Please design the guard that closes a pallet truck's body between its base plate and the floor, on the front and both sides. x runs from the middle plane, y back from the front datum, z up from the floor.

- Base plate: underside at z 145, edges at x ±341 and y 4, corner radius 71, rear end at y 460.
- Inside, the drive sweeps 158 mm round (0, 185) and two casters 65 mm round (±250, 125).
- Bumper: 8 mm pads outside each flank, outer faces at x ±344. M8 screws at y 115 and 205, z 94, come 3 mm through the pads. A 500 N step on the bumper's front, at y -63, reaches you here.
- Two earthing straps: M5 screws at x ±68, z 64 and 84.
- A cable grommet for a 20 mm hole: left flank, y 290, z 74.

Leave at least 40 mm above the floor, and the rear open. Indoor use, 300 a year.

The guard has to follow the base plate round two corners, clear the wheels and hold the bumper. I make it as one strip of 5 mm S235, laser cut and rolled at both corners, then welded under the base plate.

The pads put its flanks at x ±336. I set the front back equally, at y 9, so the skirt stands 5 mm inside the plate's edge and leaves room for a weld. The outer corner radius is 66 mm. The strip runs from z 50 to 145.

A step of 500 N near one corner puts almost all of it on that flank, so I count the whole 500 N there, 223 mm ahead of the middle of its screws. Over their 90 mm spacing that is about 1240 N a screw, and up to 1490 N with its share of the load itself, still small for M8. The threads are in the pads, so the skirt has only 9 mm clearance holes for the screw ends.

The strap screws go straight into the sheet: 5 mm gives six turns of M5, enough for a rubber strap. The grommet's hole is plain.

The model, in CadQuery:

```python
"""Lower skirt."""

import cadquery as cq

SIDES = (1, -1)  # right, left
CLEAR = {3: 3.4, 4: 4.5, 5: 5.5, 6: 6.6, 8: 9, 10: 11, 12: 13.5, 16: 17.5}
HALF = 345
REAR = 460
CORNER = 75
SKIRT_LOW = 50
SKIRT_STEP = 145
LOWER_T = 5
LOWER_INSET = 9
STRIP_X = 68
STRIP_Z = (64, 84)
BUMPER_Z = 64
EDGE_CABLE = (290, BUMPER_Z + 10)
BUMPER_SCREW_Y = (115, 205)
BUMPER_SCREW_Z = 94
GROMMET = 20


def skirt_block(inset):
    """Block inside the skirt line, with its two front corners rounded."""
    return (
        cq.Workplane("XY", origin=(0, inset, SKIRT_LOW))
        .box(2 * (HALF - inset), REAR - inset, SKIRT_STEP - SKIRT_LOW, centered=(True, False, False))
        .edges("|Z and <Y")
        .fillet(CORNER - inset)
    )


skirt = skirt_block(LOWER_INSET).cut(skirt_block(LOWER_INSET + LOWER_T))

strip_holes = (
    cq.Workplane("XZ", origin=(0, LOWER_INSET, 0))
    .pushPoints([(s * STRIP_X, z) for s in SIDES for z in STRIP_Z])
    .circle(5 / 2)
    .extrude(-LOWER_T)
)
bumper_holes = (
    cq.Workplane("YZ")
    .pushPoints([(y, BUMPER_SCREW_Z) for y in BUMPER_SCREW_Y])
    .circle(CLEAR[8] / 2)
    .extrude(HALF, both=True)
)
cable_hole = cq.Workplane("YZ").pushPoints([EDGE_CABLE]).circle(GROMMET / 2).extrude(-HALF)

result = skirt.cut(strip_holes).cut(bumper_holes).cut(cable_hole)
```
